We need the piece that joins a robot's left wrist drive to its gripper. Zero is the wrist axis, which is y; z points to the fingertips.

The drive is 50 square, from y = -23 to 23, with its flat at z = 25. Its rear end, at y = -23, has M3 threads at x = ±21, z = 16. A separate 3 mm plate clamps the front end, and needs two M3 threads in you at x = ±21, z = 28. A plug 14.5 wide leaves the flat at x = 0, y = -18.7. The gripper's two side plates lie with their inner faces at x = -9 and x = 16, from z = 31 up, each with M3 screws at y = ±8, z = 36. Gears sweep down to z = 41, and the wrist's fork turns past at y = ±26.5. One cable saddle, M2.5, sits on the rear edge at x = -18, z = 28.

Peak wrist torque is 18 N m. The hand hangs 300 mm from a shoulder with no torque to spare, so save grams. 100 a year.

Weight at 300 mm from the shoulder matters most here, so metal stays only where a screw or a load needs it.

A 6 mm plate lies on the drive's flat. Two 3 mm lugs reach down behind the drive for its rear screws, and the front edge has the threads for the clamping plate. Pockets from below leave 2 mm of web beside the centre. Notches 24 wide are cut into the front and rear edges; the rear one passes the plug.

On the plate stands a hollow block, 25 x 29 and 9 high, between the gripper's plates. Its two 6 mm walls take the M3 threads. The wrist's 18 N m pulls at the lugs, 42 mm apart, with 430 N. Where the pocketed plate meets the block, 12 mm further in, that makes about 90 MPa, the highest stress here. A window goes right through between the walls.

I mill it from 6061-T6, first from below with lugs, window and notches, then the block. The side holes are drilled in a jig.

CAD program (CadQuery, mm):

```python
"""Left palm. Holds the wrist module by two lugs and a lug plate, with a notch for its plug, and carries the gripper's plates."""

import cadquery as cq

CORNER = 3  # inside corners that a 5 mm cutter leaves
CLEARANCE = {2: 2.2, 2.5: 2.9, 3: 3.4, 4: 4.5, 5: 5.5}
SUNK_HEAD = 2.24  # ISO 10642, times the thread
PROUD = 2  # the flange beyond the case
LUG_T = 3  # the lugs that hold a module by its two ends
LUG_THREAD = 10  # in the front edge, for the lug plate


class Module:
    def __init__(self, side, length, bolt, mount):
        self.side = side  # across the flats
        self.length = length
        self.bolt = bolt
        self.mount = mount  # x and y of the tapped holes in both ends

    @property
    def half(self):
        """Half the case's length."""
        return (self.length - PROUD) / 2


MEDIUM = Module(side=50, length=48, bolt=3, mount=(16, 21))
PALM_T, PALM_BLOCK_H, PALM_BLOCK_W, PALM_NOTCH = 6, 9, 29, 24
PALM_X = (-9, 16)  # inner faces of the two plates
PALM_WALL, PALM_WINDOW = 6, 25
PALM_POCKETS, PALM_POCKET = ((-23, -8), (13, 23)), (22, 4)  # in the underside, which lies on the module: x from and to; long, deep
PALM_SCREWS = ((-8, 36), (8, 36))
MOUNT_SCREW = (2.5, 5)
MOUNT_THREAD = 4.8
PALM_ANCHOR_X = -18
BOTH = (1, -1)


def block(xs, ys, zs):
    size = [abs(b - a) for a, b in (xs, ys, zs)]
    middle = (sum(xs) / 2, sum(ys) / 2, sum(zs) / 2)
    return cq.Workplane("XY").box(*size).translate(middle)


def pocket(xs, ys, zs):
    return block(xs, ys, zs).edges("|Z").fillet(CORNER)


def across(width, middle=0):
    return middle - width / 2, middle + width / 2


PALM_FOOT = MEDIUM.side / 2 + PALM_T

flat, margin = MEDIUM.side / 2, MEDIUM.bolt + 1
front, inner, rear = MEDIUM.half, -MEDIUM.half, -(MEDIUM.half + LUG_T)
hole_z, hole_x = MEDIUM.mount

palm = (
    block(across(MEDIUM.side), (rear, front), (flat, PALM_FOOT))
    .union(block(PALM_X, across(PALM_BLOCK_W), (PALM_FOOT, PALM_FOOT + PALM_BLOCK_H)))
    .cut(pocket((PALM_X[0] + PALM_WALL, PALM_X[1] - PALM_WALL), across(PALM_WINDOW), (0, PALM_FOOT + PALM_BLOCK_H)))
)
for xs in PALM_POCKETS:
    palm = palm.cut(pocket(xs, across(PALM_POCKET[0]), (flat, flat + PALM_POCKET[1])))
for s in BOTH:
    palm = palm.union(block((s * (hole_x - margin), s * flat), (rear, inner), (hole_z - margin, flat)))
    palm = palm.cut(pocket(across(PALM_NOTCH), (s * PALM_BLOCK_W / 2, s * MEDIUM.side), (0, PALM_FOOT)))

rear_plane = cq.Workplane("XZ", origin=(0, rear, 0))
result = (
    palm
    .copyWorkplane(cq.Workplane("ZY", origin=(PALM_X[0], 0, 0)))
    .pushPoints([(z, y) for y, z in PALM_SCREWS])
    .hole(3, PALM_WALL)
    .copyWorkplane(cq.Workplane("YZ", origin=(PALM_X[1], 0, 0)))
    .pushPoints(PALM_SCREWS)
    .hole(3, PALM_WALL)
    .copyWorkplane(rear_plane)
    .pushPoints([(i * hole_x, hole_z) for i in BOTH])
    .cskHole(CLEARANCE[3], SUNK_HEAD * 3, 90, LUG_T)
    .copyWorkplane(cq.Workplane("ZX", origin=(0, front, 0)))
    .pushPoints([(flat + PALM_T / 2, i * hole_x) for i in BOTH])
    .hole(3, LUG_THREAD)
    .copyWorkplane(rear_plane)
    .pushPoints([(PALM_ANCHOR_X, flat + PALM_T / 2)])
    .hole(MOUNT_SCREW[0], MOUNT_THREAD)
)
```
